Wires cross a robot's joint through its hollow motor shaft, and this part shields them from the shaft, which spins at about 2,400 rpm, while it also carries the output's angle to an encoder at the far end. From the outer face of the output flange, its neighbours are the flange's 26 mm bore (0 to 8 mm), a hardened seal sleeve of the same bore (8 to 13), the shaft's 26 mm bore (14 to 131), a ball bearing of 25 mm bore (132 to 136) and an encoder hub of 25 mm bore (136 to 148.6) with an M3 set screw at 146 mm. A 7 mm harness, whose plugs must pass too, twists inside by up to 270° each way and needs a rounded guard at both ends; two per arm make 2,000 a year.

The wires want the widest bore that the shaft allows. A 25 mm outside runs 0.5 mm clear of the shaft, and a 1.5 mm wall leaves 22 mm inside. The load is only the friction of seal and bearing, so 6061 drawn tube is strong enough. It is turned, then hard anodised, because the harness rubs in it.

One end is thicker: a seat 0.05 mm over 26 mm is pressed into the flange and takes the seal sleeve behind it. A collar 28 mm across stops the tube against the flange's face and so fixes its position along the axis. From 0.5 mm before the sleeve's end a short cone drops to the running diameter, so the bearing and hub slide on freely from the far end.

A flat 0.5 mm deep under the set screw keeps the encoder hub from turning, and keeps the screw's burr off the hub's seat. Both ends run on by 2.5 mm to hold the guards.

CAD program (CadQuery, mm):

```python
"""Shoulder cable tube. The flange's outer face, from which the brief measures, is at z = -77.5; the far end is up."""

import math
import cadquery as cq

LEAD_IN = 0.5
SLIP = 0.02  # off the radius of a spigot
TUBE_PRESS = 0.025


class Spindle:
    """What sits on the motor shaft; shoulder and elbow share one set. Radii"""

    def __init__(self, tube_r):
        self.tube_r = tube_r


HEAVY = Spindle(tube_r=12.5)
SLEEVE_H = 5
SHIELD_T = 5
SHIELD_SPIGOT = 5
GEAR_PILOT = 2
TUBE_WALL = 1.5
TUBE_FLAT = 0.5
TUBE_COLLAR = 2
TUBE_STUB = 2.5
MAGNET_T = 2
BOARD_GAP = 2
HUB_H = 7
BOARD_T = 1.6
PILLAR_H = 22


class Module:
    """One size of joint. z runs along its axis from the output to the cap; the neck points along +x at z = 0."""

    def __init__(self, neck_r, ring_h, band_h, plate_t, gear_h, carrier_t, stack_h, winding_h, spindle):
        self.neck_r = neck_r
        self.ring_h = ring_h
        self.band_h = band_h
        self.plate_t = plate_t
        self.gear_h = gear_h
        self.carrier_t = carrier_t
        self.stack_h = stack_h
        self.winding_h = winding_h
        self.spindle = spindle

    socket_h = property(lambda j: j.ring_h + j.band_h)
    mouth_z = property(lambda j: -j.neck_r - 1)
    out_z = property(lambda j: j.mouth_z - 0.5 - j.socket_h)
    plate_z = property(lambda j: j.out_z + j.socket_h)
    spline_z = property(lambda j: j.plate_z + j.plate_t - GEAR_PILOT)
    brim_z = property(lambda j: j.spline_z + j.gear_h)
    ledge_z = property(lambda j: j.brim_z + j.carrier_t)
    stack_z = property(lambda j: j.ledge_z + 1 + j.winding_h)
    shield_z = property(lambda j: j.stack_z + j.stack_h + j.winding_h + 1 + SHIELD_SPIGOT)
    deck_z = property(lambda j: j.shield_z + SHIELD_T)
    board_z = property(lambda j: j.deck_z + PILLAR_H)
    hub_z = property(lambda j: j.board_z + BOARD_T + BOARD_GAP)


LARGE = Module(neck_r=76, ring_h=5, band_h=11.5, plate_t=10, gear_h=44, carrier_t=6, stack_h=30, winding_h=8, spindle=HEAVY)


def chamfered(corners):
    """An outline of (r, z) corners; a third number chamfers that corner."""
    points = []
    for before, here, after in zip(corners[-1:] + corners[:-1], corners, corners[1:] + corners[:1]):
        if len(here) == 2:
            points.append(here)
            continue
        for other in (before, after):
            share = here[2] / math.dist(here[:2], other[:2])
            points.append((here[0] + (other[0] - here[0]) * share, here[1] + (other[1] - here[1]) * share))
    return points


def half_section(corners):
    return cq.Workplane("XZ").polyline(chamfered(corners)).close()


def flats(r, z, angles):
    """What is milled off a shaft's end, from z upward and from r outward."""
    flat = cq.Workplane("XY").box(5, 20, 20, centered=(False, True, False)).translate((r, 0, z))
    return [flat.rotate((0, 0, 0), (0, 0, 1), angle) for angle in angles]


def tube_ends(j):
    return j.plate_z - TUBE_COLLAR - TUBE_STUB, j.hub_z + HUB_H + TUBE_STUB


def cable_tube_outline(j):
    r, (low, top), collar_z = j.spindle.tube_r, tube_ends(j), j.plate_z - TUBE_COLLAR
    seat_r = r + 0.5 + TUBE_PRESS
    return [(r - TUBE_WALL, low, 0.3), (r - SLIP, low, 0.3), (r - SLIP, collar_z), (r + 1.5, collar_z, 0.3), (r + 1.5, j.plate_z), (seat_r, j.plate_z),
            (seat_r, j.spline_z + SLEEVE_H - 0.5), (r - SLIP, j.spline_z + SLEEVE_H + 0.5), (r - SLIP, top, LEAD_IN), (r - TUBE_WALL, top, 0.3)]


def tube_flat(j):
    """The set screw of the encoder hub bears on it."""
    return j.spindle.tube_r - TUBE_FLAT, j.hub_z + MAGNET_T, (0,)


j = LARGE

tube = half_section(cable_tube_outline(j)).revolve(360, (0, 0, 0), (0, 1, 0))
for flat in flats(*tube_flat(j)):
    tube = tube.cut(flat)

result = tube
```
